The rear of a spray gun's air cylinder needs an end piece that also carries the flow knob. Distances run rearward from the body's rear face, which has an M32 x 1 thread 7 mm deep, relieved to 9. Ahead of it a 28 mm piston moves 4 mm and comes to within 10.1 mm of the face; the room behind the piston must breathe.

The knob has a 16 mm barrel and, further back, an M18 x 1 thread that lies between 14 and 22.6 when fully out. A wire ring on the barrel, 17.6 mm outside, must then be stopped at 4; the knob screws in 4 mm from there. A 3 mm ball with a small spring behind it must click into the barrel at 6.6. A dial sleeve of 27.2 mm bore slides over from behind, up to 4, and is held by an M3 screw at 11.6. The knob pushes rearward with up to 352 N. Yearly: 1,500.

Nearly everything here is round and coaxial, so it is turned from 6061, milled to a 34 mm hexagon and nickel plated.

In front, M32 x 1 enters the body by 7.5 mm, with a relief groove behind it so the collar seats flat. The rear boss is 27.1 mm, a close slide for the sleeve, and long enough for 8.8 mm of M18 x 1. A 16.2 mm bore ahead of that thread guides the barrel, and its front shoulder, at 4 mm, stops the wire ring.

The room for the ring narrows from 26 to 20.6 mm, which leaves 3.25 mm of wall where the boss begins; 352 N is only 1.6 MPa at the weakest ring, the front relief groove.

The ball and its spring sit in a radial 3.1 mm hole that the sleeve closes. A groove for the sleeve's screw keeps burrs off the sliding surface. A 1.5 mm hole in one flat lets the cylinder breathe.

The part in CadQuery (millimetres):

```python
"""Cylinder cover."""

import math
import cadquery as cq


def cone(d, angle, small=0):
    """Length of a cone of that included angle, from diameter d down to small."""
    return (d - small) / 2 / math.tan(math.radians(angle / 2))


EDGE = 0.3  # broken edge
LEAD = 0.6  # lead-in of threads and bores
COVER_THREAD, RELIEF = 32, 2
COLLAR_D = 36.6
COLLAR_HEX = 34
COLLAR_L = 4
COVER_SPIGOT = 7.5
GUIDE_BOSS_D = 27.1
COVER_END = 20
COVER_ROOM, COVER_GUIDE_D, KNOB_THREAD, COVER_RELIEF_X = 26, 16.2, 18, 9.2
STOP_ROOM, STOP_ROOM_X, BOSS_ROOT_R = 20.6, 0.5, 0.5  # the room narrows round the stop ring, and leaves the boss a wall of over 3
DETENT_X = 6.6
BALL_D = 3
SLEEVE_SCREW_X = 11.6
SCREW_GROOVE_W = 3.4
SCREW_GROOVE_D = 25.2
COVER_FRONT = [
    (-COVER_SPIGOT, COVER_THREAD - 2 * LEAD), (-COVER_SPIGOT + LEAD, COVER_THREAD), (0, COVER_THREAD), (0, COLLAR_D - 2 * EDGE), (EDGE, COLLAR_D)]
COVER_REAR = [
    (COLLAR_L - EDGE, COLLAR_D), (COLLAR_L, COLLAR_D - 2 * EDGE), (COLLAR_L, GUIDE_BOSS_D), (COVER_END - LEAD, GUIDE_BOSS_D), (COVER_END, GUIDE_BOSS_D - 2 * LEAD)]
COVER_INSIDE = [
    (COVER_END, KNOB_THREAD), (COVER_RELIEF_X + RELIEF, KNOB_THREAD), (COVER_RELIEF_X + RELIEF, KNOB_THREAD + 0.4), (COVER_RELIEF_X, KNOB_THREAD + 0.4),
    (COVER_RELIEF_X, COVER_GUIDE_D), (COLLAR_L, COVER_GUIDE_D), (COLLAR_L, STOP_ROOM), (STOP_ROOM_X, STOP_ROOM),
    (STOP_ROOM_X - cone(COVER_ROOM, 90, STOP_ROOM), COVER_ROOM), (-COVER_SPIGOT + LEAD, COVER_ROOM), (-COVER_SPIGOT, COVER_ROOM + 2 * LEAD)]
COVER_GROOVES = [(-RELIEF, RELIEF, COVER_THREAD - 1.5), (SLEEVE_SCREW_X - SCREW_GROOVE_W / 2, SCREW_GROOVE_W, SCREW_GROOVE_D)]


def groove(x, width, root, outer=40):
    return cq.Workplane("YZ", origin=(x, 0, 0)).circle(outer / 2).circle(root / 2).extrude(width)


def corners(x, across, outer, length):
    """What is milled off a round to leave a hexagon, its corners on Y."""
    return (
        cq.Workplane("YZ", origin=(x, 0, 0))
        .circle(outer / 2 + 1)
        .polygon(6, across / math.cos(math.radians(30)))
        .extrude(length)
    )


cover = (
    cq.Workplane("XY")
    .polyline([(x, d / 2) for x, d in COVER_FRONT + COVER_REAR + COVER_INSIDE])
    .close()
    .revolve(360, (0, 0, 0), (1, 0, 0))
)

# root of the guide boss
cover = (
    cover.edges("%CIRCLE")
    .filter(lambda e: abs(e.Center().x - COLLAR_L) < 1e-3 and abs(e.radius() - GUIDE_BOSS_D / 2) < 1e-3)
    .fillet(BOSS_ROOT_R)
)

for cut in COVER_GROOVES:
    cover = cover.cut(groove(*cut))
cover = cover.cut(corners(0, COLLAR_HEX, COLLAR_D + 2, COLLAR_L))

detent_hole = cq.Workplane("XY", origin=(DETENT_X, 0, GUIDE_BOSS_D / 2)).circle((BALL_D + 0.1) / 2).extrude(-7)
breather = cq.Workplane("XY", origin=(COLLAR_L / 2, 0, -COLLAR_HEX / 2)).circle(1.5 / 2).extrude(7.5)  # vents the room behind the piston

result = cover.cut(detent_hole).cut(breather)
```
